Please design the guide on which the swing stop of a welding robot slides. It lies level in the base, and positions are along its axis from its middle.

Two iron walls hold it, from 89 to 109 mm on each side, both reamed to 25 mm in line. An M8 thread comes down through one wall at 99 mm, square to the axis. A steel block, 40 mm long with a 25.25 mm bore, slides 29 mm each way and drags as it goes. Beyond it, on each side, sits a urethane ring of 24.4 mm bore, 40 mm long.

When the arm overruns, the turret strikes the block about 34 mm above the axis with an estimated 60 kN, so the guide is bent as well as rubbed. It is pushed in from one end and must come out again for service. We need 1,500 a year, one per robot.

Sliding wear and a tilting blow ask for a hard, tough rod. It is 42CrMo4 bar, faced, chamfered and drilled, then hardened through to 45 HRC and ground. Its strength under the tilting blow is to be tested.

The diameter is 24.985 mm, so it slides into both reamed walls with little play and stretches the rubber rings slightly. The length is 216 mm, which leaves each end 1 mm inside the outer faces. Chamfers of 1.5 mm lead it through walls and rings.

Since the block drags, the rod could creep out. A hole of 8.2 mm, 6.5 mm deep, takes the tip of an M8 set screw at 99 mm from the middle. There it lies inside the wall, away from the free span that bends. It is drilled before hardening, while the steel still cuts easily.

The model, in CadQuery:

```python
"""S stop rod, drawn along z from its middle; -y is up in the base."""

import math
import cadquery as cq

G6 = 0.015  # the ground rod is this much under its reamed bores
S_STOP_TRAVEL = 29
S_STOP_HALF = 20
S_STOP_ROD, S_BUFFER = (25, 216), (48, 40)
S_STOP_WALL = 20
S_STOP_END = S_STOP_TRAVEL + S_STOP_HALF + S_BUFFER[1]
S_ROD_SCREW = -S_STOP_END - S_STOP_WALL / 2  # along z
S_ROD_PEG, S_ROD_PEG_DEPTH = (8, 20), 6.75
S_ROD_LEAD = 1.5

rod = (
    cq.Workplane("XY", origin=(0, 0, -S_STOP_ROD[1] / 2))
    .circle((S_STOP_ROD[0] - G6) / 2)
    .extrude(S_STOP_ROD[1])
    .faces("<Z or >Z")
    .edges()
    .chamfer(S_ROD_LEAD)
)

# the peg hole, with its drilled point
r = (S_ROD_PEG[0] + 0.2) / 2
top = -S_STOP_ROD[0] / 2
floor = top + S_ROD_PEG_DEPTH - 0.25
peg = (
    cq.Workplane("XY", origin=(0, 0, S_ROD_SCREW))
    .polyline([(0, top - 0.2), (r, top - 0.2), (r, floor), (0, floor + r * math.tan(math.radians(20)))])
    .close()
    .revolve(360, (0, 0), (0, 1))
)

result = rod.cut(peg)
```
